Two studs guide a flat trip rod that slides up and down beside a steel side plate.

- Datum: the plate's outer face. The plate is 4 thick, with a 6.1 hole for each stud.
- The rod is 3 thick. Its near face runs 10 from the datum.
- In the rod, each stud has an upright slot 8.2 wide; the rod rises 6.3 and rests on the studs when down.
- The rod is fitted after the studs and must come off for service.
- Load: when the rod's foot climbs a ramp, up to about 50 N sideways on the lower stud.
- Indoors, greased.
- 6,000 a year.

The stud is a stepped pin, each step with one task. A 6 mm shank goes through the plate and is spun over behind it, so it can't work loose. A collar 11 across and 9.8 long holds the rod off the plate; being wider than the 8.2 slot, it is also the rod's inner guide. Then comes an 8 mm journal, 3.4 long, which leaves the 3 mm rod 0.4 of play.

A groove 6 in diameter and 0.75 wide takes a standard retaining clip, so the rod comes off without tools on the plate's inner side.

The weakest place is the shank at the plate's face: 50 N at 11.5 gives 0.58 N m, about 27 MPa. Strength therefore doesn't choose the steel; the spun head does. C10C is soft enough for it. The stud is turned from bar and zinc plated.

The model, in OpenSCAD:

```openscad
// Trip rod stud.

$fn = 96;

PLAY = 0.2;
RIVET_HEAD = 1.2;
CLIP_GROOVE = 0.75;
SHEET = 3;
TRIP_ROD_X = 45;
PLATE_X = 31;
PLATE_T = 4;
PLATE_OUT = PLATE_X + PLATE_T;

// The length of the first n steps.
function run(steps, n) = n == 0 ? 0 : steps[n - 1][1] + run(steps, n - 1);

// Revolves steps [diameter, length] about z, from z = start, and breaks the two end edges.
module turned(start, steps, edge = 0.3) {
    last = len(steps) - 1;
    end = start + run(steps, len(steps));
    r_first = steps[0][0] / 2;
    r_last = steps[last][0] / 2;

    rotate_extrude()
        polygon([
            [0, start],
            [r_first - edge, start],
            [r_first, start + edge],
            for (k = [0 : last - 1], r = [steps[k][0] / 2, steps[k + 1][0] / 2])
                [r, start + run(steps, k + 1)],
            [r_last, end - edge],
            [r_last - edge, end],
            [0, end]
        ]);
}

// A stud that stands on z = 0, its tail spun over behind a plate as thick as grip.
module riveted_stud(shank, grip, steps) {
    turned(-grip - RIVET_HEAD, concat([[shank + 2, RIVET_HEAD], [shank, grip]], steps));
}

riveted_stud(6, PLATE_T, [
    [11, TRIP_ROD_X - PLAY - PLATE_OUT],
    [8, SHEET + 2 * PLAY],
    [6, CLIP_GROOVE],
    [8, 1.4]
]);
```
